We need the fixed column of an electric trailer jack, 20,000 a year. Measure heights from its lower end.

It passes through a coupler hole made for a 50.8 mm tube. A mounting plate surrounds it from 181 to 189 mm, and a top plate closes it at 552 mm. Inside slides a 44.45 mm leg, whose nut has a 44.7 mm sleeve. A guide key, 19 mm wide and 61 mm high with 3 mm upper corners, fills an opening at the mouth on the -y side. The leg's grease nipple passes on the +y side at 355 mm and must be reachable there; a 16 mm plug closes the opening.

The trailer pulls with up to 20 kN between the two plates. The key brings in 76 N m, which leaves at the top. Expect rain and road spray.

The hole sets the outside at 50.8 mm and the leg's sleeve sets the inside. A 2.8 mm wall leaves a 45.2 mm bore, 0.5 mm over the sleeve; at 3.1 mm they would touch. I use cold-drawn S355 tube, which welds well, sawn to 552 mm.

The key's window is milled into the lower edge, 19 mm wide and 61 mm high. It lies below the mounting plate, out of the trailer's pull. The 16 mm grease hole lies in the pulled length, so it sets the weakest section: 376 mm² is left, and 20 kN gives 53 MPa, far below the 355 MPa yield even with the rise at the hole's edge.

Powder coat goes on after welding, with the running surfaces masked.

The model, in CadQuery:

```python
"""Outer tube."""

import cadquery as cq

OUTER_D, OUTER_WALL, OUTER_Z = 50.8, 2.8, 50  # fits the 2 inch hole of an A-frame coupler; both tubes are cold drawn, their bores true to 0.15
KEY_W = 19
KEY_L = 61
KEY_R = 3
GREASE_D, GREASE_Z = 16, 405  # plugged; the nipple stands in it at 134 of lift
HEAD_Z = 610
TOP_T = 8

key_window = (
    cq.Workplane("XZ")
    .rect(KEY_W, 2 * KEY_L)
    .extrude(OUTER_D)
    .edges("|Y")
    .fillet(KEY_R)
)

grease_hole = (
    cq.Workplane("XZ", origin=(0, 0, GREASE_Z - OUTER_Z))
    .circle(GREASE_D / 2)
    .extrude(-OUTER_D)
)

length = HEAD_Z - TOP_T - OUTER_Z
result = (
    cq.Workplane("XY")
    .circle(OUTER_D / 2)
    .circle(OUTER_D / 2 - OUTER_WALL)
    .extrude(length)
    .cut(key_window)
    .cut(grease_hole)
)
```
